Under a drone's arm, three motor leads leave the end of a controller and climb into a bracket above. They need a cover against rain and knocks. Heights are below the arm's axis; distances are out from the controller's end face.
- Leads: 4 mm thick, leaving the end face 54 mm down, at the middle and 8 mm to either side. They bend no tighter than 12 mm.
- They enter a window in the bracket, 17 x 9 mm, centred 29.5 mm down. The bracket's outer face is 10 mm out and 30 mm wide.
- A lid, 38 to 41 mm down, bridges controller and bracket. Two M3 screw heads, 5.5 mm across, hang 3 mm below it, 5 mm out and 11.5 mm to either side.
- M3 threads in the end face, 48 mm down and 12.3 mm to either side. The wall is 3 mm thick.
- The cap must come off without unplugging anything.
- 320 a year, outdoors. Half of them ride upside down, on top of their arm.

The leads turn upward outside the controller and then into the window, and this second bend sets the depth. With a 12 mm radius that ends 2 mm inside the window, they run up 10 + 12 - 2 = 20 mm out, and the cap is 24 mm deep with a 1.6 mm back wall. It is 33 mm wide, just over the bracket.

Its side view is stepped. The lower part meets the controller's end face and stops 0.3 mm under the lid. The upper part stops 0.3 mm short of the bracket. Both are open toward the leads, so the cap pulls straight off over them.

Two lugs, 5 mm long, reach the threads from inside. With M3 x 8 screws, 3 mm remains for the controller's wall. Holes of 5.9 mm through the back let the heads and the key in.

They also let rain in. On a closed floor under the arm, water would stand 7 mm deep, over the leads' entries. The caps for under the arm therefore have a 5 mm drain through the floor, in the middle and 10 mm out. On top of an arm the floor is the roof, and those caps stay closed there: the model draws them with UNDER_ARM set to False.

The shape is hollow and stepped, and a mould for it wouldn't pay at a few hundred a year. It is printed in ASA on its back, with supports only under the lugs.

The model, in FreeCAD:

```python
"""Lead cap. z counts up from the arm's axis, x from the motor's axis: the controller's end face is at x = -102, and the cap reaches from it toward -x."""

import FreeCAD as App
import Part
from FreeCAD import Vector

EAR_Z = -38
ESC_FROM = -102
LID_T = 3
ESC_TOP = EAR_Z - LID_T
SADDLE_X = -112
CAP_BACK, CAP_W, CAP_TOP, CAP_BOTTOM = -126, 33, -24, -60
CAP_LUG, CAP_SCREW_Y, CAP_SCREW_Z = 5, 12.3, -48
UNDER_ARM = True  # False for a cap on top of an arm, where the floor is the roof and has no drain
DRAIN_X, DRAIN_D = ESC_FROM - 10, 5
UP = Vector(0, 0, 1)
IN = Vector(-1, 0, 0)
CLEAR = {3: 3.4, 4: 4.5, 5: 5.5, 6: 6.6}


def extrude_outline(points, width):
    """A closed outline of (x, z) points, extruded to a width centred on y = 0."""
    corners = [Vector(x, -width / 2, z) for x, z in points]
    return Part.Face(Part.makePolygon(corners + corners[:1])).extrude(Vector(0, width, 0))


CASE_CAP_HOLES = [Vector(ESC_FROM, s * CAP_SCREW_Y, CAP_SCREW_Z) for s in (-1, 1)]

side = [(ESC_FROM, CAP_BOTTOM), (ESC_FROM, ESC_TOP - 0.3), (SADDLE_X - 0.3, ESC_TOP - 0.3), (SADDLE_X - 0.3, CAP_TOP), (CAP_BACK, CAP_TOP), (CAP_BACK, CAP_BOTTOM + 4), (CAP_BACK + 4, CAP_BOTTOM)]
room = [(ESC_FROM, CAP_BOTTOM + 1.6), (ESC_FROM, CAP_TOP - 1.6), (CAP_BACK + 1.6, CAP_TOP - 1.6), (CAP_BACK + 1.6, CAP_BOTTOM + 4.7), (CAP_BACK + 4.7, CAP_BOTTOM + 1.6)]

cap = extrude_outline(side, CAP_W).cut(extrude_outline(room, CAP_W - 2 * 1.8))
cap = cap.multiFuse([Part.makeCylinder(3.3, CAP_LUG, p, IN) for p in CASE_CAP_HOLES]).removeSplitter()

for p in CASE_CAP_HOLES:
    cap = cap.cut(Part.makeCylinder(CLEAR[3] / 2, CAP_LUG, p, IN))
    cap = cap.cut(Part.makeCylinder(5.9 / 2, ESC_FROM - CAP_BACK, p + IN * CAP_LUG, IN))
if UNDER_ARM:
    cap = cap.cut(Part.makeCylinder(DRAIN_D / 2, 1.6, Vector(DRAIN_X, 0, CAP_BOTTOM), UP))

result = cap.removeSplitter()
Part.show(result)
```
